On a welding cart, the middle of the top shelf's rear edge has to be tied to the upright panel behind it, since both are otherwise joined only at their sides; reckon with 100 N fore and aft. The panel's front face is vertical and has a hole for an M6 bolt on the centre line; 9.2 mm above that hole the plane of the shelf's underside meets the face, rising forward at 10 degrees, with its own M6 hole 22 mm up the slope from there. Ribs in the shelf begin 62 mm up the slope, the place is hidden and dry, and 20,000 pieces a year must cost very little.

Two flat faces at 100 degrees with one bolt each call for a bent strip. It is 1.5 mm DC01, pierced and blanked, bent once, tumbled and powder coated.

The strip is 30 mm wide. The 100 N acts 8.5 mm from the panel's bolt, which gives 855 Nmm. Across the 7 mm hole 23 mm of width is left, with 8.6 mm3, so the stress is 99 MPa, against at least 140 at yield.

The inside bend radius is one thickness. That leaves about 6.6 mm of flat above the panel's hole, enough for an M6 nut and a 12 mm washer. Each leg runs 12 mm past its hole, which ends the upper one well before the ribs. The four free corners are rounded to 2 mm.

The part in OpenSCAD (millimetres):

```openscad
// Cleat. Ties the middle of the top tray's rear edge to the panel.

$fn = 96;

SHEET = 1.5;  // every inside bend radius is one thickness
CORNER_R = 2;
BOLT_HOLE = 7;  // clearance for M6, with room for the powder coat
TOP_Z = 625;
TOP_SLOPE = 10;
PANEL_TOP = 630;
TOP_GAP = 3.2;
CLEAT_W = 30;
CLEAT_DOWN = 16;
CLEAT_ALONG = 20;
CLEAT_END = 12;
EPS = 0.01;

SIN = sin(TOP_SLOPE);
COS = cos(TOP_SLOPE);
// rear top edge of the tray, seen from the panel bolt: x up the panel, z away from it
EDGE_X = TOP_Z - (PANEL_TOP - CLEAT_DOWN);
EDGE_Z = TOP_GAP - SHEET;

// Point [x, z] at a distance along the tray from its rear edge and a depth below its top.
function under_tray(along, depth) =
    [EDGE_X + along * SIN - depth * COS, EDGE_Z + along * COS + depth * SIN];

// Point at height z and at a depth below the tray's top.
function bend_corner(z, depth) = under_tray((z - EDGE_Z - depth * SIN) / COS, depth);

bend_centre = bend_corner(2 * SHEET, 3 * SHEET);
bend_steps = 24;
tip = CLEAT_ALONG + CLEAT_END;

// Arc of the bend, from the panel side (t = 0) to the tray side (t = 1).
function bend_point(r, t) =
    let (a = -90 + t * (90 - TOP_SLOPE)) bend_centre + r * [cos(a), sin(a)];

module profile() {
    polygon(concat(
        [[-CLEAT_END, 0]],
        [for (i = [0 : bend_steps]) bend_point(2 * SHEET, i / bend_steps)],
        [under_tray(tip, SHEET), under_tray(tip, 2 * SHEET)],
        [for (i = [bend_steps : -1 : 0]) bend_point(SHEET, i / bend_steps)],
        [[-CLEAT_END, SHEET]]
    ));
}

// Bolt hole and rounded end corners of a flange that lies on z = 0 and ends at x = end.
module flange_cuts(bolt, end) {
    translate([0, 0, -EPS])
        linear_extrude(SHEET + 2 * EPS) {
            translate([bolt, 0])
                circle(d = BOLT_HOLE);
            for (side = [0, 1])
                mirror([0, side])
                    translate([end - CORNER_R, CLEAT_W / 2 - CORNER_R])
                        difference() {
                            square(CORNER_R + EPS);
                            circle(CORNER_R);
                        }
        }
}

module cleat() {
    difference() {
        rotate([90, 0, 0])
            linear_extrude(CLEAT_W, center = true)
                profile();

        // the flange under the tray
        translate([EDGE_X, 0, EDGE_Z])
            rotate([0, TOP_SLOPE - 90, 0])
                translate([0, 0, SHEET])
                    flange_cuts(CLEAT_ALONG, tip);

        // the flange on the panel
        mirror([1, 0, 0])
            flange_cuts(0, CLEAT_END);
    }
}

cleat();
```
